Job: join a lifting actuator and a hanging implement to the cross tube of a lift frame. The plates work in pairs, 20 apart, with the actuator's eye and the implement's sliding block between them. The block sits in an 84 long slot in the implement's upright, a 10 thick plate that slides on it by 28 up and down, also between the two plates. There are two pairs per machine, so 200 plates a year.

All positions are from the tube's centre:

- Tube: mild steel, 80 fore and aft, 60 high, outside corner radius 5. It continues on both sides of the plate.
- Actuator pin: 16 diameter, 85 behind and 10 below.
- Implement pin: 20 diameter, 85 ahead and 35 below.

An actuator lifts by pulling up on its pin with 6 kN, so 3 kN per plate. The implement's pin puts up to 1.3 kN on each plate. The two pins and the tube must stay in line across a pair. Road dirt and water reach everything.

Both pins and the tube have to keep their places relative to each other, so one flat plate carries all three. It is laser-cut from 10 mm S235: every position comes from one cut, and the plate welds readily to the tube.

The tube's opening is closed all round and 0.6 larger than the tube each way. The plate slides on from the tube's end and can be welded along its whole edge. The play would let it lean by almost 3 degrees, which is 4 at the pins, so a jig holds each pair square and 20 apart for welding. An open notch would have left the pull to the weld alone.

The pin holes are drawn at their finished 16 and 20. A laser doesn't hold a pin's fit in 10 mm plate, so they are cut 1 small and reamed through both plates of a pair after welding: the pins then enter and stand in line. Under the actuator's pin the pressure is 3,000 / (16 × 10) = 19 MPa, which plain steel bears. About 15 of metal remains behind that hole and 18 ahead of the implement's. Between each hole and the tube's opening there is at least 34.

The outline follows these three features with rounded corners. Ahead it runs on to 70 below the implement's pin: the lower end of the upright's slot comes about so far down (42 + 28), and the plates stay beside it to guide the upright.

CAD program (build123d, mm):

```python
"""Coupler. Slid on the cross tube; a pair holds the actuator's eye behind, and the implement's upright with its sliding block in front.
Sketched in the machine's (y, z): y runs to the rear and z up, and the tube's centre is at (-300, 450)."""

import math
from build123d import *

PLATE_T = 10
RAM_FOOT = (-215, 440)
LIFT_TUBE, LIFT_TUBE_AT = (80, 60, 3), (-300, 450)
HEAD_PIN_D = 20
HEAD_PIN = (-385, 415)


def outline(*corners, mode=Mode.ADD):
    """Sketches a polygon; a corner (x, y, r) is rounded."""
    points, edges, ends = [Vector(*c[:2]) for c in corners], [], []
    for k, corner in enumerate(corners):
        here, r = points[k], corner[2] if len(corner) > 2 else 0
        a, b = (points[k - 1] - here).normalized(), (points[(k + 1) % len(points)] - here).normalized()
        half = math.acos(max(-1, min(1, a.dot(b)))) / 2
        ends.append((here + a * (r / math.tan(half)), here + b * (r / math.tan(half))))
        if r:
            edges.append(Edge.make_three_point_arc(ends[-1][0], here + (a + b).normalized() * (r / math.sin(half) - r), ends[-1][1]))
    edges += [Edge.make_line(p[1], q[0]) for p, q in zip(ends, ends[1:] + ends[:1]) if (p[1] - q[0]).length > 1e-6]
    add(Face(Wire(edges)), mode=mode)


def holes(d, points):
    """Sketches round holes."""
    with Locations(*points):
        Circle(d / 2, mode=Mode.SUBTRACT)


def window(x0, x1, y0, y1, r=0, mode=Mode.SUBTRACT):
    outline((x0, y0, r), (x1, y0, r), (x1, y1, r), (x0, y1, r), mode=mode)


(y, z), (w, h, _) = LIFT_TUBE_AT, LIFT_TUBE
nose, chin = HEAD_PIN[0] - 28, HEAD_PIN[1] - 70
with BuildPart() as plate:
    with BuildSketch():
        outline((RAM_FOOT[0] + 14, z - h / 2 - 16, 20), (RAM_FOOT[0] + 32, RAM_FOOT[1] + 30, 20), (y + w / 2 + 6, z + h / 2 + 14, 15), (nose, z + h / 2 + 14, 24), (nose, chin, 24),
                (HEAD_PIN[0] + 32, chin, 24), (y - 20, z - h / 2 - 22, 15))
        window(y - w / 2 - 0.3, y + w / 2 + 0.3, z - h / 2, z + h / 2 + 0.6, 5)
        holes(16, [RAM_FOOT])
        holes(HEAD_PIN_D, [HEAD_PIN])
    extrude(amount=PLATE_T)

result = plate.part
```
